- Job: hold a robot's supply cable where it enters the foot, so that a tug doesn't reach the plug inside.
- The cable is 9 across and lies in an arched notch 9.5 wide.
- Across the notch runs a round-ended recess, 29.5 × 9.5, cut 7 deep into the foot's underside. The notch's roof is 8.25 above the recess floor at mid-width.
- Two M3 threads in the recess floor, 19 apart, one on each side of the cable; cap screws with heads 3 high.
- Nothing may stand below the underside, which rests on a steel plate.
- Dust and splashes; 2,000 a year.

A flat bar is enough, because the recess floor sets the squeeze. Screwed down on both sides of the notch, the bar leaves 8.25 for a cable of 9 and presses it by 0.75, however hard the screws are turned.

I cut it by laser from 3.04 mm aluminium sheet. With 3 mm screw heads that leaves 0.96 above the stand; a 4 mm sheet would leave nothing. The outline is a slot shape, 28.5 × 8.5, which drops into the recess with 0.5 to spare all round. Two 3.4 mm holes stand 19 apart, with 2.55 of metal beside each. It needs no bend and no thread. But its two long edges press into the cable's sheath, and the laser leaves them square, with a burr; a tug would drag the sheath over them. So the bars are tumbled until the outline is rounded by about 0.3 on both faces, and either face can go against the cable.

The part in CadQuery (millimetres):

```python
"""Cable clamp."""

import cadquery as cq

CLEARANCE_HOLE = {2: 2.4, 2.5: 2.9, 3: 3.4, 4: 4.5, 8: 9}
EDGE = 0.3  # rounded by tumbling
CLAMP_L = 28.5
CLAMP_W = 8.5
CLAMP_T = 3.04
CLAMP_SPAN = 19
CLAMP_M = 3


bar = (
    cq.Workplane("XY")
    .slot2D(CLAMP_L, CLAMP_W, 90)
    .pushPoints([(0, CLAMP_SPAN / 2), (0, -CLAMP_SPAN / 2)])
    .circle(CLEARANCE_HOLE[CLAMP_M] / 2)
    .extrude(CLAMP_T)
    .edges("|Y")
    .fillet(EDGE)  # spares the cable's sheath; runs on round the ends
)

result = bar
```
